- Job: the floor of one panel in the hinged rim of a rolling desk model. It ties two side rails together.
- Datum: the panel's centre, on the line between its two hinge axes, which are 45 mm apart.
- Rails: inner faces 74 mm apart, 3 mm thick. Each has two notches 12.2 mm long, centred 12 mm either side of the datum, running from 2.5 mm outside the hinge line to 0.5 mm inside it.
- Rings 5.5 mm across turn on both hinge axes.
- Spokes 5.4 mm wide swing about the hinge axes on the inner side, down to about 50° from the panel.
- Load: 10 N from a hand, anywhere on it.
- Mass: 2.5 g at most.
- Indoors, dry to damp. 120 a year, with no money for tooling.

The rails' notches are 3 mm deep, so I cut the frame from 3 mm plywood and its faces lie flush with them. A laser needs no tooling. The body is 36 x 74 mm, with two 12 x 3 mm tabs on each side to glue into the notches; they have 0.2 mm of play in length.

The spokes set the 36 mm. Each end stops 4.5 mm from its hinge axis, which leaves about 0.4 mm beside a spoke at its lowest angle. The rings have 1.75 mm.

A solid plate would weigh about 5.5 g. A window of 28 x 66 mm brings that down to 1.9 g and leaves 4 mm borders. If the whole 10 N falls on the middle of one end bar, the stress is 10 × 77 / 4 / 6 = 32 MPa, which plywood with its face grain along the bar can carry. The window's corners are cut off by 2.5 mm, which stiffens the frame against racking.

CAD program (CadQuery, mm):

```python
"""Frame. A panel's floor: one window, and two tabs on each side.

The origin is the middle of the outer face, 2.5 mm outside the datum. X runs from hinge to hinge, Z inward.
"""

import cadquery as cq

SIDES = 12
SHEET = 3
FRAME_LONG = 36
TAB = FRAME_LONG / 3
TAB_PITCH = FRAME_LONG - TAB
END_BORDER = 4                  # beside the hinges
SIDE_BORDER = 4                 # beside the rails
WINDOW_CORNER = 2.5
SIDE_PLAY = 0.4                 # of a spoke; from here to RAIL_SPAN the lines work out how far apart the rails are
FLANGE_THICK = 0.25
GLUE_LINE = 0.05
JOURNAL_LONG = FLANGE_THICK + (SHEET + SIDE_PLAY) / 2
THROW_PITCH = SHEET + 2 * (GLUE_LINE + JOURNAL_LONG)  # from one spoke to the next, across the wheel
RAIL_SPAN = (SIDES - 1) * THROW_PITCH
FRAME_WIDE = RAIL_SPAN + SHEET  # over the tabs

window = (
    cq.Workplane("XY")
    .rect(FRAME_LONG - 2 * END_BORDER, FRAME_WIDE - 2 * SHEET - 2 * SIDE_BORDER)
    .extrude(SHEET)
    .edges("|Z")
    .chamfer(WINDOW_CORNER)
)

frame = (
    cq.Workplane("XY")
    .rect(FRAME_LONG, FRAME_WIDE - 2 * SHEET)
    .extrude(SHEET)
    .union(
        cq.Workplane("XY")
        .rarray(TAB_PITCH, FRAME_WIDE - SHEET, 2, 2)
        .rect(TAB, SHEET)
        .extrude(SHEET)
    )
    .cut(window)
)

result = frame
```
